Behind the fuel tank of an orchard robot a bracket carries a car battery and the foot of an instrument mast. Measure from the tank's rear face, the upper face of its 3 mm floor and the centre line.

- Four M8 studs stand on the tank's rear face, 164 mm each side, at heights 25 and 200.
- The battery's tray rests at height 227. The battery weighs 18 kg, its middle 206 mm behind the tank and 30 mm to the right. Two 24 mm straps hold it, about 33 and 61 mm to the right, passing down between mast and battery.
- The mast is 35 mm square, its middle 97.5 mm behind the tank, and reaches down to height 112. It brings 600 N down and 150 N fore and aft, 705 mm above the tray's level.
- Rough ground gives 3 g.
- Nothing may hang below the tank. From 230 mm behind it, the lowest 150 mm must stay free for banks.
- 30 a year, outdoors.

One folded blank of 4 mm S235 does the job: a top 280 mm wide, two cheeks, and a flange on each cheek against the tank. Folding puts bends where the load turns corners, and one blank needs few welds.

Battery, mast and sway tilt the bracket with about 310 N m. Spread over the flange's height, that pulls each upper stud with 0.8 kN, which is light work for M8. The stud holes are 12 mm, since welded studs never stand exactly in place; heavy washers cover the gap.

The cheeks are 227 mm deep at the tank, where the moment is largest, and 37 mm at the rear. Their lower edge rises at 44°, which keeps the space for banks free.

The mast passes through a 35.4 mm wide opening in the top, so it can be welded there and held again lower down. A 75 x 9 mm slot behind it lets both straps through. The tray may overhang the top, as the straps draw it down.

The model, in build123d:

```python
"""Tail bracket. The origin lies on the centre line, 295 mm ahead of the tank's rear face and level with the upper face of the tank's floor; y points forward, z up."""

import math
from build123d import *

RAIL_REAR = -650
END_PLATE_T = 10
TAIL_Y = RAIL_REAR - END_PLATE_T
TANK_REAR = -295
BRACKET_HALF, BRACKET_SHEET, BRACKET_TOP, BRACKET_REAR, BRACKET_CHIN, BRACKET_HEEL, BRACKET_FLANGE = 140, 4, 227, -530, 190, -335, 182
BRACKET_STUDS = [(x, z) for x in (-164, 164) for z in (25, 200)]
STUD_HOLE = 12
STRAP_W = 24
STRAP_X = (33, 61)
PROFILE = 40
RACK_REAR = -1110
MAST = (35, 35, 2)
MAST_Y = RACK_REAR + PROFILE + MAST[1] / 2
UP = (0, 0, 1)
RIGHT = (1, 0, 0)
FORE = (0, 1, 0)
AFT = (0, -1, 0)
ON_BASE = (Align.CENTER, Align.CENTER, Align.MIN)


def at(x, y, z, way=UP, along=None):
    """A place whose z axis points the given way."""
    along = along or (RIGHT if abs(way[0]) < 0.9 else FORE)
    return Location(Plane((x, y, z), x_dir=along, z_dir=way))


def block(x, y, z, r=0, mode=Mode.ADD):
    """A box between three pairs of limits, with upright corners of radius r."""
    size = [abs(b - a) for a, b in (x, y, z)]
    face = Face.make_rect(*size[:2], Plane((sum(x) / 2, sum(y) / 2, min(z))))
    add(Solid.extrude(face.fillet_2d(r, face.vertices()) if r else face, (0, 0, size[2])), mode=mode)


def rods(d, length, *places, mode=Mode.ADD):
    """Round bosses that rise from the places."""
    with Locations(*places):
        Cylinder(d / 2, length, align=ON_BASE, mode=mode)


def holes(d, depth, *places):
    """Holes that sink from the places."""
    rods(d, depth, *(p * Pos(0, 0, -depth) for p in places), mode=Mode.SUBTRACT)


def folded(t, *flats, radii=None):
    """Sheet metal from the outside corners of its flats, the first anticlockwise as seen from outside.
    Each further flat folds from the first one that it shares an edge with, at an inside radius of t (or radii[its number]);
    where two flanges meet, the corner is left open for a weld."""
    flats = [[Vector(p) for p in flat] for flat in flats]
    normal = lambda f: sum((a.cross(b) for a, b in zip(f, f[1:] + f[:1])), Vector()).normalized()
    edge_of = lambda f, a, b: next((k for k in range(len(f)) if (f[k] - a).length < 0.01 and (f[(k + 1) % len(f)] - b).length < 0.01), None)
    setback, folds = [[0] * len(f) for f in flats], []
    for j in range(1, len(flats)):
        for i in range(j):
            for k, (a, b) in enumerate(zip(flats[i], flats[i][1:] + flats[i][:1])):
                if edge_of(flats[j], a, b) is not None:
                    flats[j].reverse()
                if (m := edge_of(flats[j], b, a)) is None:
                    continue
                n, way = normal(flats[i]), (b - a).normalized()
                angle = math.acos(n.dot(normal(flats[j])))
                if any(fold[1] == j for fold in folds):
                    setback[i][k] = setback[j][m] = t * math.tan(angle / 2) + 0.2
                    continue
                convex = normal(flats[j]).cross(-way).dot(n) < 0
                r = (radii or {}).get(j, t) + t * convex
                setback[i][k] = setback[j][m] = r * math.tan(angle / 2)
                folds.append((i, j, k, m, way, -r if convex else r, angle))
    trimmed = []
    for flat, backs in zip(flats, setback):
        n, corners = normal(flat), []
        for k, p in enumerate(flat):
            u, v = n.cross(p - flat[k - 1]).normalized(), n.cross(flat[(k + 1) % len(flat)] - p).normalized()
            c = u.dot(v)
            corners.append(p + (u * (backs[k - 1] - c * backs[k]) + v * (backs[k] - c * backs[k - 1])) / (1 - c * c))
        trimmed.append(corners)
    solids = [Solid.extrude(Face(Wire.make_polygon(corners)), normal(flat) * -t) for corners, flat in zip(trimmed, flats)]
    for i, j, k, m, way, r, angle in folds:
        a, b, c, d = trimmed[i][k], trimmed[i][(k + 1) % len(flats[i])], trimmed[j][(m + 1) % len(flats[j])], trimmed[j][m]
        start, end, n = a + way * max(0, (c - a).dot(way)), b + way * min(0, (d - b).dot(way)), normal(flats[i])
        edges = {fold[2] for fold in folds if fold[0] == i}
        start, end = start + way * t * ((k - 1) % len(flats[i]) in edges), end - way * t * ((k + 1) % len(flats[i]) in edges)  # corner reliefs
        root = Face(Wire.make_polygon([start, end, end - n * t, start - n * t]))
        solids.append(Solid.revolve(root, math.degrees(angle), Axis(start + n * r, way if r < 0 else -way)))
    return solids[0].fuse(*solids[1:], tol=1e-4).clean()


MAST_AT = MAST_Y - TAIL_Y

face, top = TANK_REAR - BRACKET_SHEET, BRACKET_TOP
cheek = lambda s: [(s * BRACKET_HALF, y, z) for y, z in ((face, top), (BRACKET_REAR, top), (BRACKET_REAR, BRACKET_CHIN), (BRACKET_HEEL, 0), (face, 0))]
flange = lambda s: [(s * x, face, z) for x, z in ((BRACKET_HALF, top), (BRACKET_HALF, 0), (BRACKET_FLANGE, 0), (BRACKET_FLANGE, top))]
with BuildPart() as bracket:
    add(folded(BRACKET_SHEET, cheek(-1)[:2] + cheek(1)[1::-1], cheek(-1), cheek(1), flange(-1), flange(1)))
    holes(STUD_HOLE, BRACKET_SHEET, *(at(x, face, z, AFT) for x, z in BRACKET_STUDS))
    half = MAST[0] / 2 + 0.2
    block((-half, half), (MAST_AT - half, MAST_AT + MAST[1] / 2), (top - BRACKET_SHEET, top), 2 * MAST[2], Mode.SUBTRACT)
    block((10, STRAP_X[1] + STRAP_W), (MAST_AT - half - 5, MAST_AT - half + 4), (top - BRACKET_SHEET, top), 2, Mode.SUBTRACT)  # strap slot

result = bracket.part
```
